- Holds a motor's speed controller in a pocket that is open to the wing's underside, so that it can be changed from below.
- Datum: x along the span from the controller's centre, y aft from the pocket's centre, in mm. The part lies on top of the pocket's rim.
- Pocket: from 59 inboard to 36 outboard, and 36 along y.
- Controller: 68 × 26 × 10, 42 g, centred at y −3, touching the part from below. Its leads leave at both ends.
- Two releasable ties, 3.6 × 1.2, go round controller and part, at x ±21.
- Cooling air must reach the controller's top.
- Room: 31 ahead of the centre to the wing's nose, 34 behind it to a spar tube.
- Load: under 2 N at 4 g. The controller runs warm.
- One per motor, two motors: 3,000 a year.

With under 2 N to carry, stiffness hardly matters. The part has to bridge the pocket, stay put near a warm controller and let air through. It is laser cut from 3 mm birch plywood, which keeps the controller off the foam.

At 46 it overlaps the 36 pocket by 5 on each side, enough to glue. At 56 it is shorter than the controller, so the leads at both ends stay free.

Four slots of 4.6 × 2.5 take the ties. Their inner edges are 26 apart, the controller's own width, so each tie runs straight down its sides and keeps it from shifting fore and aft. The slots sit 3 ahead of centre, as the controller does. A window of 30 × 34 opens the middle to the cooling air.

CAD program (build123d, mm):

```python
"""Controller tray. The speed controller is tied under it, through the four slots."""

from build123d import *

PLY = 3
WING_Z = 151  # flat underside
SPAR_Z = 161  # leading edge, spars, thrust lines and the split of the centre section
ESC, ESC_AT = (68, 26, SPAR_Z - WING_Z), (138, 341)
ESC_GAP, AIR_OUTLET = 2, 8  # air all round each speed controller, and a slot behind it
ESC_TRAY = (56, 46)
ESC_TRAY_WINDOW = (30, 34)
TIE_SLOT = (4.6, 2.5)
TIES = 42
ESC_HOLE_Y = (ESC_AT[1] - ESC[1] / 2 - ESC_GAP, ESC_AT[1] + ESC[1] / 2 + AIR_OUTLET)
ESC_TRAY_Y = sum(ESC_HOLE_Y) / 2
SIDES = (1, -1)  # left, right


def grid(pitch, y=0):
    return [(a * pitch[0] / 2, y + b * pitch[1] / 2) for b in (-1, 1) for a in SIDES]


def plate(size, holes=(), radius=0, thick=PLY, windows=()):
    """A rectangular plate with round holes (x, y, diameter) and lightening windows (x, y, width, length)."""
    with BuildPart() as flat:
        with BuildSketch():
            RectangleRounded(*size, radius) if radius else Rectangle(*size)
            for x, y, diameter in holes:
                with Locations((x, y)):
                    Circle(diameter / 2, mode=Mode.SUBTRACT)
            for x, y, *window in windows:
                with Locations((x, y)):
                    RectangleRounded(*window, 4, mode=Mode.SUBTRACT)
        extrude(amount=thick)
    return flat.part


with BuildPart() as tray:
    add(plate(ESC_TRAY, radius=2, windows=[(0, 0, *ESC_TRAY_WINDOW)]))
    with BuildSketch():
        with Locations(grid((TIES, ESC[1] + TIE_SLOT[1]), ESC_AT[1] - ESC_TRAY_Y)):
            Rectangle(*TIE_SLOT)
    extrude(amount=PLY, mode=Mode.SUBTRACT)

result = tray.part
```
